- One of two crossed levers that shear a 3 mm plastic swab stem. The same piece, turned over, must serve as the other.
- Datum: the pivot, a 6 mm ground shoulder. The stem stands 32.3 mm in front of it.
- A 4 mm pin, 132 mm behind the pivot, moves sideways from 17.7 mm (open) to 5.7 mm (shut) off the centre line and pushes with 50 N. The other lever's pin mirrors it and passes through this lever's plane.
- In front, a guard leaves 25 mm of width and ends 44 mm from the pivot. The two levers together have 7.2 mm of height.
- Fingers can reach the rear part; no gap may open between the levers there ahead of the pins.
- Wet samples, disinfectant. 200 a year.

A cutting edge in contact with wet samples calls for hardenable stainless steel: 420, laser-cut from 3 mm sheet, hardened, blackened, then ground to a 45° bevel. The pivot hole is reamed to 6.1 mm.

The lever ratio gives 50 × 132 / 32.3 = 204 N at the stem. The edge runs from 12 to 42 mm and passes the middle by 0.6 mm when shut, so the cut is complete. The weakest section is at the edge's root: 204 × 20.3 = 4,140 N mm on a mean width of 7.1 mm gives about 165 MPa, low for hardened 420.

The pin works in a slot 4.3 mm wide and 7.3 mm long, because its distance from the pivot changes as the lever swings. The tail laps the other one and so closes the finger gap. Only its last 12 mm narrow to 10 mm, in a square step that the other pin clears by 1.7 mm. Fully open, each lever has swung 5.2°, so the tail's corner at the step reaches 13 mm across the centre line, 128 mm behind the pivot. There the open levers still lap by 2.8 mm, and the lap ends 1.3 mm short of the pins, too little for a finger ahead of them. Between the pins the narrow ends stand 25 mm apart and can still pinch a finger, but only with the pins' own 50 N. With the corner at 10 mm and 122 mm, they would part from 108 mm behind the pivot, by 2.1 mm at 122 mm and by 24 mm at 125 mm, and shut on a finger there. One flat face lets the same piece work turned over.

The part in CadQuery (millimetres):

```python
"""Blade. One lever of the shears, about its pivot. Its flat face is z = 0; the edge reaches along -y and looks along +x, and the tail lies on that side.
The two tails lap each other up to their pins even when the shears are open, so that no finger gets between them ahead of the pins."""

import math
import cadquery as cq

JAW_AT = 5.7
PIN = (4, 18)
BLADE_T = 3
BLADE_TAIL = 132
BLADE_W = 16
TAIL_W = 10
TAIL_LAP = 13  # how far the tail reaches across the middle, so that the open tails still lap
BLADE_EDGE, BLADE_LAP, BLADE_ANGLE = (12, 42), 0.6, 45  # from the pivot; how far a shut edge passes the middle
SHEAR_PIVOT = (6, 10)

(root, tip), half, end = BLADE_EDGE, BLADE_W / 2, BLADE_TAIL + 8
inner, outer, neck = JAW_AT - TAIL_W / 2, JAW_AT + TAIL_W / 2, BLADE_TAIL - 4  # the other pin passes behind the neck

blade = (
    cq.Workplane("XY")
    .polyline([
        (BLADE_LAP, -tip), (BLADE_LAP, -root), (half, -half / 2), (outer, end), (inner, end), (inner, neck),
        (-TAIL_LAP, neck), (-half, half), (-half, 2 - tip), (2 - half, -tip),
    ])
    .close()
    .moveTo(0, 0)
    .circle(SHEAR_PIVOT[0] / 2 + 0.05)
    .moveTo(JAW_AT, BLADE_TAIL + 0.5)
    .slot2D(3 + PIN[0] + 0.3, PIN[0] + 0.3, 90)
    .extrude(BLADE_T)
    .faces(">Y")
    .edges("|Z")
    .fillet(3)
)

bevel = (
    cq.Workplane("XZ")
    .workplane(offset=root)
    .polyline([
        (BLADE_LAP, 0),
        (BLADE_LAP, BLADE_T),
        (BLADE_LAP - BLADE_T / math.tan(math.radians(BLADE_ANGLE)), BLADE_T),
    ])
    .close()
    .extrude(tip - root)
)

result = blade.cut(bevel)
```
